The lid of a box easel turns on two of these, one on the outside of each box side. Use the hinge axis as datum.

The box side is 15 mm thick. Its top edge is 15.6 mm below the axis, its bottom edge 95.6 mm below, and its front edge 9 mm ahead. A drawer slides just inside it, so nothing may come through. On the axis sits a brass bush, 6 mm in diameter, with 3.4 mm of length between its flange and the screw head that clamps it. The bush turns in your part.

With a tall canvas nearly flat, the lid pushes the axis horizontally along the box side with 300 N. The easel gets damp. Quantity: 4,000 a year.

The 300 N acts well above the box, so the strap is a small cantilever in its own plane. I cut it from mild steel sheet, 14 mm wide, which fits within the 9 mm to the box's front edge, and brass-plate it against damp.

The first screw is 33 mm below the axis, where the wood is deep enough to hold it. The moment there is 9.9 N·m, and through the countersunk hole the stress is about 102 MPa in 3.04 mm sheet. Mild steel may yield from 140 MPa, and 1.9 mm sheet would see over 160 MPa. The 3.04 mm also leaves the bush about 0.4 mm of end play.

The eye is 6.2 mm for the 6 mm bush. Three countersunk holes, at 33, 57 and 80 mm, spread the moment down the box side. The flat blank is laser cut and needs no bending.

The part in CadQuery (millimetres):

```python
"""Hinge strap."""

import cadquery as cq

HEAVY = 3.04
PIVOT_PLAY = 0.2
BUSH_D = 6
STRAP_W, STRAP_L, STRAP_R, STRAP_SCREWS = 14, 94, 6, (33, 57, 80)
SCREW_D, SCREW_SINK = 3.4, 6

centre = ((STRAP_L - STRAP_W) / 2, 0)

result = (
    cq.Workplane("XY")
    .moveTo(*centre)
    .rect(STRAP_L, STRAP_W)
    .extrude(HEAVY)
    .edges("|Z")
    .fillet(STRAP_R)
    .faces(">Z")
    .workplane(origin=(0, 0, 0))
    .pushPoints([(x, 0) for x in STRAP_SCREWS])
    .cskHole(SCREW_D, SCREW_SINK, 90)
    .faces(">Z")
    .workplane(origin=(0, 0, 0))
    .hole(BUSH_D + PIVOT_PLAY)
)
```
